A robot's forearm is a welded box of 4 mm aluminium sheet. Its elbow end is still open, and this part closes it.
- The two side sheets are 102 mm apart inside. Both end in a half circle of radius 68 about the elbow axis.
- Top and bottom sheets, 4 mm thick with their outer faces 68 from the axis, run toward the wrist. They can begin wherever this part ends, up to 100 mm from the axis.
- A reinforcing plate of radius 63.5 lies inside against one side sheet.
- The forearm is bolted to the elbow through one side sheet only. The other side hangs on the sheets between them, this part included. Bending at the elbow is 540 N m.
- Two a year, painted after welding. Grit-laden air.

One side sheet carries the bolts, so the box has to bring the other side's share across. An open end would let the two sides rack against each other, and a strip welded to both all the way round stops that.

I use the sheet of its neighbours, 4 mm 5052: one alloy, equal thickness at every weld, and soft enough to roll. It is a 102 mm wide strip, laser-cut and rolled to 68 mm outside radius, flush with the side sheets' ends. Inside that leaves radius 64, just 0.5 mm clear of the reinforcing plate.

Each end runs on straight for 30 mm past the axis. That puts the butt joints with the top and bottom sheets on flat metal, where they are easy to line up, rather than at the start of the curve. The strip is about 267 mm long before rolling. It has no holes.

CAD program (build123d, mm):

```python
"""Heel."""

from build123d import *

FORE_W = 110
FORE_H = 136
FORE_T = 4
CHORD_W, HEEL_LEG = FORE_W - 2 * FORE_T, 30

with BuildPart() as heel:
    with BuildSketch():
        with Locations((FORE_H / 2, 0)):
            SlotCenterToCenter(FORE_H, FORE_H)
            SlotCenterToCenter(FORE_H, FORE_H - 2 * FORE_T, mode=Mode.SUBTRACT)
        with Locations((HEEL_LEG, 0)):
            Rectangle(2 * FORE_H, 2 * FORE_H, align=(Align.MIN, Align.CENTER), mode=Mode.SUBTRACT)
    extrude(amount=CHORD_W)

result = heel.part
```
